The drone's powder canister needs a handle to hang by. It goes over an 8 mm release pin, and it falls away with the canister when the pin is drawn.

Take the pin's axis as datum. The handle passes up through a slot 8 mm wide, measured along the pin, which is closed 12 mm above the axis. It must be able to swing a little fore and aft in there. The canister's tail has two lugs, 38 mm to either side of the pin, each 4 mm thick with its top 30 mm below the axis and a 4.5 mm hole. The canister must hang upright.

Filled, it weighs 3 kg. A hard landing with the canister still aboard can multiply that about ten times for an instant; the handle may bend then but must not let go. It is used once, outdoors. 240 a year.

One piece of wire does it, bent in a single plane. With 4 mm wire, both ends can carry M4 threads, and nuts above and below each lug fix the height. In an 8 mm slot it leaves 2 mm on each side to swing.

The top is bent to a 6 mm radius at the wire's centre, so its inside fits the pin. That centres the canister and makes it hang upright. The bend's top is 8 mm above the axis, 4 mm under the slot's end. From there the wire slopes down at 45°, runs level to both sides and turns down into the lugs.

Each side carries 15 N about 34 mm from the pin: 510 N mm over 6.3 mm³ is 81 MPa. Ten times that would bend the wire, so I choose bolt steel, which is ductile and gives without snapping. Paint is enough against rust for one use.

The part in FreeCAD (millimetres):

```python
"""Canister bail. A wire whose bight sits on the release pin; M4 on both legs."""

import math
import FreeCAD as App
import Part
from FreeCAD import Vector

PIN_Z = 336
PIN_D = 8
CAN_Z = 16
BAIL_D = 4
BAIL_HALF = 38
BAIL_BAR = -2
BAIL_LUG_Z = 286
BAIL_LEG = CAN_Z + BAIL_LUG_Z - 6.5 - PIN_Z
BAIL_R = (PIN_D + BAIL_D) / 2


def bail_corners():
    peak = BAIL_R * math.sqrt(2)
    half = [(BAIL_HALF, BAIL_LEG), (BAIL_HALF, BAIL_BAR), (peak - BAIL_BAR, BAIL_BAR)]
    return (
        [Vector(-x, 0, z) for x, z in half]
        + [Vector(0, 0, peak)]
        + [Vector(x, 0, z) for x, z in half[::-1]]
    )


def fillet_polyline(points, radius):
    edges = []
    start = points[0]
    for before, corner, after in zip(points, points[1:], points[2:]):
        u = (before - corner).normalize()
        v = (after - corner).normalize()
        half_angle = u.getAngle(v) / 2
        setback = radius / math.tan(half_angle)
        arc_start = corner + u * setback
        arc_mid = corner + (u + v).normalize() * (radius / math.sin(half_angle) - radius)
        arc_end = corner + v * setback
        edges.append(Part.LineSegment(start, arc_start).toShape())
        edges.append(Part.Arc(arc_start, arc_mid, arc_end).toShape())
        start = arc_end
    edges.append(Part.LineSegment(start, points[-1]).toShape())
    return Part.Wire(edges)


path = fillet_polyline(bail_corners(), BAIL_R)
profile = Part.Wire([Part.makeCircle(BAIL_D / 2, Vector(-BAIL_HALF, 0, BAIL_LEG))])
bail = path.makePipeShell([profile], True, False)

result = bail
Part.show(result)
```
